A hydraulic arm on a submersible turns on a stainless steel base plate. Two upright sides on that plate hold the arm's shoulder pin and the foot of its lifting cylinder. This is one of those sides.

Requirements, measured from the shoulder pin's axis:
- The base plate's top is 44 mm below. It runs from 96 mm behind to 48 mm ahead.
- The cylinder's pin is 68 mm behind and 30 mm above.
- Both pins are 20 mm across. They span 96 mm over the outsides of the pair, with 76 mm free between them for the arm.
- The cylinder pushes with up to 11.3 kN, shared by both sides. Its line moves from 19° behind upright to 70° ahead of it.
- The part is permanently joined to the base plate and lives in sea water.

Yearly need: four.

Pins and gap leave exactly 10 mm for each side, so the question is whether a flat 10 mm plate is enough. Each takes half the push, 5.65 kN. On the pin hole that bears with 5,650 / (20 × 10) = 28 MPa.

The thinnest metal lies behind the cylinder's pin, 13 mm to the rear edge. With the arm lowered, the cylinder pushes almost straight at it. Two shear planes of 13 × 10 mm then carry 22 MPa. 316 takes both easily and welds to the stainless base without a mixed joint in the sea.

I cut the outline from plate, with a foot 128 mm long for the weld, inside the base plate's edges. The front top corner has a radius of 32 round the shoulder pin. The rear corner rises to 102 mm above the shoulder axis, higher than the pin loads ask for. Both holes are first drilled to 19.5 mm in one jig, and a bar through each pair holds the sides in line for welding. The weld still pulls them a little, and the pins have only 0.05 mm of play, so each pair is reamed in line to the 20 mm drawn after welding.

The model, in CadQuery:

```python
"""Turret cheek. x runs ahead from the shoulder pin's axis; y runs up from the floor under the craft, 328 mm below that axis."""

import cadquery as cq

SHOULDER = (0, 328)
LIFT_BASE = (-68, 358)
PLATE_T = 10
PIN_D = 20
RAM_EYE_W = 20
SWING_Z = 258
TURRET_Z = SWING_Z + RAM_EYE_W / 2 + 1
TURRET_T = 15
TURRET_TOP = TURRET_Z + TURRET_T

front_corner = (34, SHOULDER[1] + 26)
rear_corner = (LIFT_BASE[0] - 20, LIFT_BASE[1] + 92)

result = (
    cq.Workplane("XY")
    .polyline([(34, TURRET_TOP), front_corner, rear_corner, (LIFT_BASE[0] - 26, TURRET_TOP)])
    .close()
    .extrude(PLATE_T / 2, both=True)
    .edges(cq.selectors.NearestToPointSelector((*front_corner, 0)))
    .fillet(32)
    .edges(cq.selectors.NearestToPointSelector((*rear_corner, 0)))
    .fillet(20)
    .faces(">Z")
    .workplane(origin=(0, 0, 0))
    .pushPoints([SHOULDER, LIFT_BASE])
    .hole(PIN_D)
)
```
